Close the underside of a toy's swinging wheel housing. Datum: its upright axis and the floor; x runs along the axle, left positive.

The housing's mouth is 32.2 across at height 2.8. A 2 mm axle lies at height 9 in slots open below, at x = 6.3 to 7.6 and −6.3 to −7.5. The slots are cut in ribs that end at height 4.0, and widen from 2.1 at the axle to 2.3 there. When the toy is picked up, the wheels must not drop out. Tyres 18.6 across stand between x = ±7.9 and ±12.1. A gear of 12.0 turns on the axle at x = 2.1 to 4.6.

Two bosses take 2.2 × 8 screws with 4.2 heads: at (0, 11.5), ending at height 6.1, and at (−2.6, −11.8), ending at 11.05. The second has a 3.6 spigot 0.5 long, and a 0.15 spring plate is to be clamped on it. Nothing may hang lower than 1.5 above the floor. Yearly number: 100,000.

The loads are small, so an ABS moulding 32.0 mm across and 1.2 mm thick will do. Two slots let the tyres through.

The gear reaches down to 3.0 mm above the floor, lower than the plate's upper face. I therefore sink a shallow pan under it, with a 0.9 mm bottom that ends 1.7 mm above the floor.

Two small pillars stand up into the axle's slots and stop 0.08 mm below the axle, so they close the bearings without pinching. Two posts rise to the bosses. The front one is tall, up to a height of 10.9 mm, so that it clamps the spring plate, and a recess in its end takes the spigot. Each post is hollow from below: the screw's head goes up inside to a 1.2 mm seat and stays off the floor. In the front post the recess leaves only 0.78 mm of that seat, but the 4.2 mm head reaches past the 3.8 mm recess and so bears on the full thickness at its rim. All wells open downward, so the mould needs no slides.

The part in CadQuery (millimetres):

```python
"""Carrier cover. It closes the carrier and the axle's two bearings, and clamps the axle's spring."""

import math
import cadquery as cq

DRAFT = 1  # degrees, on faces that show
RIB_DRAFT = 0.6  # degrees, on ribs, bosses and bores
PLAY = 0.1  # a side, between mouldings that nest
CLEAR_D = 2.5
WELL_D = 4.8
SEAT = 1.2  # under a short screw's head
MODULE = 0.5
SHIFT = 0.3  # profile shift of the pinion that drives the axle's gear, in modules
ADDENDUM = 0.95
PINION_TEETH = 10
AXLE_MESH = (0.25, 1.225, (0.15, 0.3))
SHAFT_D = 2
RUN_BORE = 2.1
WHEEL_D = 18
WHEEL_W = 4.2
AXLE_Z = WHEEL_D / 2
DRIVE_TRACK = 20
CARRIER_D, CARRIER_Z, CARRIER_WALL = 34.6, (2.8, 20.7), 1.2
BEARING_RIB_X = (6.3, 7.5)
CARRIER_SCREWS = [(0, 11.5, 4.9), (-2.6, -11.8, 9.7)]  # x, y, and z of each seat: they differ, so the cover fits one way only
LEAF_T = 0.15
LEAF_HOLE = 3.7


def post(start, way, d, length, angle=RIB_DRAFT):
    """A round post or hole, d across at its start, that narrows by angle."""
    end = d / 2 - length * slope(angle)
    return cq.Workplane(obj=cq.Solid.makeCone(d / 2, end, length, cq.Vector(*start), cq.Vector(*way)))


def slope(angle):
    """Rise over run."""
    return math.tan(math.radians(angle))


def tip_radius(teeth, shift, addendum=ADDENDUM):
    return MODULE * (teeth / 2 + addendum + shift)


def crown_depth(pinion, mesh):
    """From a pinion's axis to the roots of the crown gear that it drives."""
    return tip_radius(pinion, SHIFT) + mesh[0]


AXLE_CROWN_X = crown_depth(PINION_TEETH, AXLE_MESH)
COVER_D, COVER_TOP = CARRIER_D - 2 * (CARRIER_WALL + PLAY), CARRIER_Z[0] + CARRIER_WALL
LEAF_AT = (*CARRIER_SCREWS[1][:2], CARRIER_SCREWS[1][2] + SEAT)  # its eye is clamped under the front screw
LEAF_SPIGOT = LEAF_HOLE - PLAY, 0.5  # centres the eye; the right bearing's rib clocks it

foot, gear_x = CARRIER_Z[0], AXLE_CROWN_X
lead = 0.3
rim = COVER_D / 2 - CARRIER_WALL * slope(DRAFT)
cover = (
    cq.Workplane("XZ", origin=(0, 0, foot))
    .polyline([(0, 0), (COVER_D / 2, 0), (rim, CARRIER_WALL - lead), (rim - lead, CARRIER_WALL), (0, CARRIER_WALL)])
    .close()
    .revolve(360, (0, 0), (0, 1))
)

# room for the crown gear
room = (
    cq.Workplane(cq.Plane((gear_x, 0, foot), (1, 0, 0), (0, 0, -1)))
    .placeSketch(cq.Sketch().rect(5.8, 11).vertices().fillet(1.5))
    .extrude(1.1, taper=20)
)
pocket = (
    cq.Workplane("XY", origin=(gear_x, 0, foot - 0.2))
    .placeSketch(cq.Sketch().rect(3.4, 8.4).vertices().fillet(0.5))
    .extrude(2, taper=-10)
)
cover = cover.union(room).cut(pocket)

# close the bearings
rib_x = sum(BEARING_RIB_X) / 2
ribs = (
    cq.Workplane("XY", origin=(0, 0, COVER_TOP))
    .pushPoints([(-rib_x, 0), (rib_x, 0)])
    .rect(BEARING_RIB_X[1] - BEARING_RIB_X[0], RUN_BORE)
    .extrude(AXLE_Z - SHAFT_D / 2 - 0.08 - COVER_TOP, taper=DRAFT)
)
wheel_x = DRIVE_TRACK / 2 + 0.1
wheel_slots = (
    cq.Workplane("XY", origin=(0, 0, foot))
    .pushPoints([(-wheel_x, 0), (wheel_x, 0)])
    .rect(WHEEL_W + 0.7, 16.8)
    .extrude(2)
    .edges("|Z")
    .fillet(0.8)
)
cover = cover.union(ribs).cut(wheel_slots)

for x, y, seat in CARRIER_SCREWS:
    cover = (
        cover.union(post((x, y, COVER_TOP), (0, 0, 1), WELL_D + 2, seat + SEAT - COVER_TOP))
        .cut(post((x, y, foot), (0, 0, 1), WELL_D, seat - foot, DRAFT))
        .cut(cq.Workplane("XY", origin=(x, y, seat)).circle(CLEAR_D / 2).extrude(SEAT))
    )
cover = cover.cut(post(LEAF_AT, (0, 0, -1), LEAF_HOLE + PLAY, LEAF_SPIGOT[1] - LEAF_T / 2, 3))

result = cover
```
